A small DC motor drives the main brush of a robot vacuum through a toothed belt. Needed: the pulley on the motor's shaft, 150,000 a year.

Measured from the motor's mounting face:
- Shaft: 2.3 mm, with a flat 0.5 mm deep from 3.8 mm on; it ends at 12 mm.
- Two screw heads, 5 mm across, stand 8 mm to either side of the shaft and reach 4.1 mm.
- Belt: GT2, 2 mm pitch, 134 mm long, 4 mm wide, running from 7.2 to 11.2 mm.
- Driven pulley: 40 teeth, 39.1 mm away, with a flange on the belt's far side only.
- A cover lies at 12.6 mm.

The motor gives 15 mN m at 4,000 rpm and 36 mN m before its current trips. The brush should turn at 1,400 rpm. The drive is enclosed and runs dry.

From 4,000 to 1,400 rpm against 40 teeth asks for 14 teeth, which also suits the belt's length on these centres. The pitch radius is 4.46 mm, so the belt pulls 36 / 4.46 = 8 N at the trip.

That is little enough for moulded acetal, which runs dry against the belt and needs no machining. The D-shaped bore is 0.04 mm tight on the shaft. At the trip the edge of its flat sees about 15 MPa over the 8 mm length, well below acetal's strength.

The toothed part is 5 mm long for a 4 mm belt. One flange, 1 mm thick, stands on the motor's side; the driven pulley guards the other. At 5.7 mm radius it would overlap the screw heads, which begin 5.5 mm from the axis, so a slim hub carries it 1.7 mm above them. With one flange, the tool parts there and opens straight along the axis.

The part in CadQuery (millimetres):

```python
"""Motor pulley."""

from math import pi, sqrt
import cadquery as cq

PRESS = 0.04
ROLLER_SHAFT_D = 2.3
SHAFT_FLAT = 0.5
BELT_PITCH = 2
PULLEY_TEETH = (14, 40)
BELT_Z = 7.2
BELT_W = 4
CASE_DEPTH = 12.6


def flatted(d, less=0.0):
    """The section of a motor's D-cut shaft, made smaller by less."""
    r = (d - less) / 2
    x = r - SHAFT_FLAT
    y = sqrt(r**2 - x**2)
    return cq.Workplane("XY").moveTo(x, -y).lineTo(x, y).threePointArc((-r, 0), (x, -y)).close()


PULLEY_R = [teeth * BELT_PITCH / (2 * pi) - 0.25 for teeth in PULLEY_TEETH]  # over the teeth


def pulley_teeth(which, z0, z1):
    grooves = (
        cq.Workplane("XY", origin=(0, 0, z0))
        .polarArray(PULLEY_R[which] - 0.15, 0, 360, PULLEY_TEETH[which])
        .circle(0.6)
        .extrude(z1 - z0)
    )
    return cq.Workplane("XY", origin=(0, 0, z0)).circle(PULLEY_R[which]).extrude(z1 - z0).cut(grooves)


flange = cq.Workplane("XY", origin=(0, 0, BELT_Z - 1.4)).circle(PULLEY_R[0] + 1.5).extrude(1)
hub = cq.Workplane("XY", origin=(0, 0, BELT_Z - 3.4)).circle(2.8).extrude(2)

result = (
    pulley_teeth(0, BELT_Z - 0.4, BELT_Z + BELT_W + 0.6)
    .union(flange)
    .union(hub)
    .cut(flatted(ROLLER_SHAFT_D, PRESS).extrude(CASE_DEPTH))
)
```
